Three of these hold up the camera head of a patrol robot and carry its flood lamps.

- They stand on a shelf and under a crown plate, both 6 mm thick, with 9 mm holes for M8 screws, 116 mm from the mast's axis.
- Two tiers of folded lamp panels hang on their outer side, each 102 mm high, with a 4 mm ring between the tiers. Shelf and crown plate close on the panels.
- Each panel has a flat strip, 20.7 mm wide, that lies against the pillar 126 mm from the mast's axis, and two M4 screws, 22 mm above and below the panel's middle.
- Above stands about 12 kg, centred 450 mm over the shelf. A hard stop gives it 0.8 g.
- 120 a year; outdoors, behind the panels.

Strength is not the question here. A hard stop pulls on one pillar with 94 N × 0.45 m / (1.5 × 0.116 m), about 250 N. The screws and the panels set the section instead.

The panels need a flat face 10 mm out from the screw's centre and no wider than 20.7 mm, so I take 20 mm square bar. It leaves 6 mm of metal round an M8 thread. Round bar would need a flat milled for each panel.

The length is two panels and the ring: 208 mm. Each end has an M8 thread 18 mm deep. The outer face has four M4 threads, 10 mm deep, at 29, 73, 135 and 179 mm. The lowest clears the tip of the M8 drilling by 4 mm.

Sawing, drilling and tapping in a jig is all the work. The piece is the same either way up.

The part in FreeCAD (millimetres):

```python
"""Mast pillar. The origin is the middle of its lower end, z is up and the panels' face looks to +x; the mast's axis lies at x = -116."""

import math
import FreeCAD as App
import Part
from FreeCAD import Vector

UP, DOWN = Vector(0, 0, 1), Vector(0, 0, -1)
PITCH = {3: 0.5, 4: 0.7, 5: 0.8, 6: 1, 8: 1.25, 10: 1.5, 12: 1.75, 16: 2}


def tan(degrees):
    return math.tan(math.radians(degrees))


def both(value):
    return value, -value


def bore(at, way, d, depth):
    """The cutters of a blind thread. It has two pitches of core hole and the drill's point under it."""
    r, above = d / 2, 1.5
    core, floor = r - PITCH[d] / 2, depth + 2 * PITCH[d]
    return [
        Part.makeCylinder(r, above + depth, at - way * above, way),
        Part.makeCylinder(core, floor, at, way),
        Part.makeCone(core, 0, core / tan(59), at + way * floor, way),
    ]


def drill(part, holes):
    """Cuts holes in the part."""
    for cutter in holes:
        part = part.cut(cutter)
    return part.removeSplitter()


PILLAR_W = 20
PANEL_H = 102
RING_T = 4
PILLAR_L, TIER_ZS, PANEL_SCREW_ZS = 2 * PANEL_H + RING_T, (PANEL_H / 2, 1.5 * PANEL_H + RING_T), both(22)
PILLAR_END_HOLES = bore(Vector(0, 0, PILLAR_L), DOWN, 8, 18) + bore(Vector(0, 0, 0), UP, 8, 18)
PILLAR_SIDE_HOLES = [h for z in TIER_ZS for dz in PANEL_SCREW_ZS for h in bore(Vector(PILLAR_W / 2, 0, z + dz), Vector(-1, 0, 0), 4, 10)]

pillar = Part.makeBox(PILLAR_W, PILLAR_W, PILLAR_L, Vector(-PILLAR_W / 2, -PILLAR_W / 2, 0))
pillar = drill(pillar, PILLAR_END_HOLES + PILLAR_SIDE_HOLES)

result = pillar
Part.show(result)
```
